A dispensing head weighing 30 N slides sideways on two horizontal shafts, one 65 mm above the other, with its weight acting 50 mm in front of them. This is one of those shafts. It runs in recirculating ball bushes of 12 mm bore. Its ends sit in blind seats, 12 mm across and 10 mm deep, in two uprights whose inner faces are 343 mm apart. Behind each seat, 9 mm of metal with a 5.5 mm hole on the same axis separates it from a recess for a screw head. A separate beam also sets the distance between the uprights, so the two lengths must agree. The place is an indoor lab bench, and 40 shafts are needed a year.

Balls would dent a soft shaft, so this is hardened and ground stock, 12 mm to h6, sawn to 343 + 2 × 10 = 363 mm. Its length is matched to the beam within 0.05 mm, so that the uprights seat on both.

The head's overhang pulls one shaft forward and pushes the other back with 30 × 50 / 65 = 23 N. In mid-span a freely supported shaft bends 23 × 343³ / (48 × 210,000 × 1,018) = 0.09 mm that way, and 0.06 mm down under its half of the weight. Fully clamped ends would cut that to a quarter. A 10 mm shaft would bend twice as much.

Each end has an M5 thread 14 mm deep. A 20 mm screw passes the 9 mm wall and grips 11 mm, pulling the upright tight against the shaft. A 0.5 mm chamfer helps the shaft into seats and bushes.

The model, in CadQuery:

```python
"""X shaft."""

import cadquery as cq

PITCH = {1.6: 0.35, 2: 0.4, 3: 0.5, 4: 0.7, 5: 0.8, 6: 1}
LEAD_IN = 0.5
SIDE_X = 184  # half the distance between the middles of the uprights
MOUNT_T = 25
SPAN = 2 * SIDE_X - MOUNT_T
X_SHAFT_D = 12
X_SHAFT_SEAT = 10
X_SHAFT_THREAD = 14
X_SHAFT_L = SPAN + 2 * X_SHAFT_SEAT  # matched to the beam within 0.05


def drill(body, face, d, depth):
    return body.faces(face).workplane(centerOption="ProjectedOrigin", origin=(0, 0, 0)).hole(d, depth)


def tap(body, face, d, depth):
    """A blind thread; its core hole goes three pitches deeper."""
    body = drill(body, face, d, depth)
    return drill(body, face, d - PITCH[d], depth + 3 * PITCH[d])


def shaft(d, length):
    """Hardened and ground stock, h6, along z from 0."""
    return cq.Workplane("XY").circle(d / 2).extrude(length).faces("<Z or >Z").edges().chamfer(LEAD_IN)


rod = shaft(X_SHAFT_D, X_SHAFT_L)
for end in ("<Z", ">Z"):
    rod = tap(rod, end, 5, X_SHAFT_THREAD)

result = rod
```
